This piece holds a small camera lens over an image sensor and keeps the light out. The sensor, 7 by 5.6 by 0.7 mm, is centred under the lens on a board with two 1.6 mm holes, 7.2 mm above and below the optical axis; 1.4 mm screws come from behind and stand 3.6 mm out of the board. The lens weighs 1.35 g and has an M8 x 0.5 thread; in focus its back end is 2.2 mm over the board and its shoulder 8.5 mm, and it needs 0.4 mm of adjustment either way. An infrared filter, 8.6 mm square and 0.3 mm thick, goes between. A cable plug sits 9 mm to the left and 0.5 mm down, with a 1 mm foam pad on it that must be held down at 2 mm over the board. A 3 mm post stands 4.7 mm right and 7.2 mm down. Temperature runs from -10 to 50 C; 10,000 a year.

Focus must hold from -10 to 50 C and in dew, so I choose PBT-GF30, which takes up little water. It is moulded with a cored bore, then drilled and tapped in a jig, because a 0.5 mm pitch needs a clean thread.

The base is a box 10.6 mm square, which passes the post with almost 0.5 mm to spare. Its room is 8.8 mm square and 1.7 mm deep. The filter is bonded to the room's ceiling, 0.7 mm above the sensor and 0.5 mm below the lens.

A 10 mm tube rises to 7.5 mm over the board. That leaves 1 mm under the lens's shoulder for focusing, 5.3 mm of thread engaged and a wall of about 1 mm.

Two ears, 3.8 mm high, have 1.1 mm pilot holes in which the screws form their own thread without coming through. A wing 3.6 mm wide and 1 mm thick reaches over the plug, with its underside at 2 mm, and squeezes the pad.

The part in build123d (millimetres):

```python
"""Lens holder. z is the optical axis and points out of the lens; the board's face is at z = -2.5. Seen from the front, x points right and y up."""

from build123d import *

DRAFT = 0.6
COVER_T = 1
BOARD_T = 0.8
BOARD_Z = 2
CAP_Z = 4.8
LENS_X = -3.8
LENS_THREAD = 8
FRAME_Z = (-4.4, -3.3)
SENSOR_Z = FRAME_Z[1] + BOARD_T
HOLDER_W, HOLDER_BOX_Z, HOLDER_ROOM_Z, HOLDER_TUBE_D, HOLDER_TOP = 10.6, 0.5, -0.8, 10, 5
WING_W, WING_Z = 3.6, SENSOR_Z + CAP_Z - BOARD_Z - BOARD_T  # the holder's wing keeps the lead's plug in
HOLDER_SCREWS, HOLDER_EAR_Z = [(LENS_X, 7.2), (LENS_X, -7.2)], 1.3
BOSS_D = 3
PILOT_D = 1.1
LEAD_SOCKET = (5.3, 2, 0.6)
CAMERA_SOCKET_AT = (-12.8, -0.5)


def discs(centres, diameter, z):
    with BuildSketch(Plane.XY.offset(z)) as sketch:
        with Locations(*centres):
            Circle(diameter / 2)
    return sketch.sketch


ears = [(0, y) for _, y in HOLDER_SCREWS]
with BuildPart() as holder:
    with BuildSketch(Plane.XY.offset(SENSOR_Z)):
        RectangleRounded(HOLDER_W, HOLDER_W, 1.4)
    extrude(amount=HOLDER_BOX_Z - SENSOR_Z)
    with BuildSketch(Plane.XY.offset(SENSOR_Z)):
        SlotCenterToCenter(2 * ears[0][1], BOSS_D + 0.1, rotation=90)
    extrude(amount=HOLDER_EAR_Z - SENSOR_Z, taper=DRAFT)
    with Locations((0, CAMERA_SOCKET_AT[1], WING_Z)):
        Box(LENS_X - CAMERA_SOCKET_AT[0] + LEAD_SOCKET[0] / 2, WING_W, COVER_T, align=(Align.MAX, Align.CENTER, Align.MIN))
    extrude(discs([(0, 0)], HOLDER_TUBE_D, HOLDER_BOX_Z), HOLDER_TOP - HOLDER_BOX_Z, taper=DRAFT)
    with BuildSketch(Plane.XY.offset(SENSOR_Z)):
        RectangleRounded(HOLDER_W - 1.8, HOLDER_W - 1.8, 0.5)
    extrude(amount=HOLDER_ROOM_Z - SENSOR_Z, mode=Mode.SUBTRACT)
    Hole(LENS_THREAD / 2)
    with Locations(*ears):
        Hole(PILOT_D / 2)

result = holder.part
```
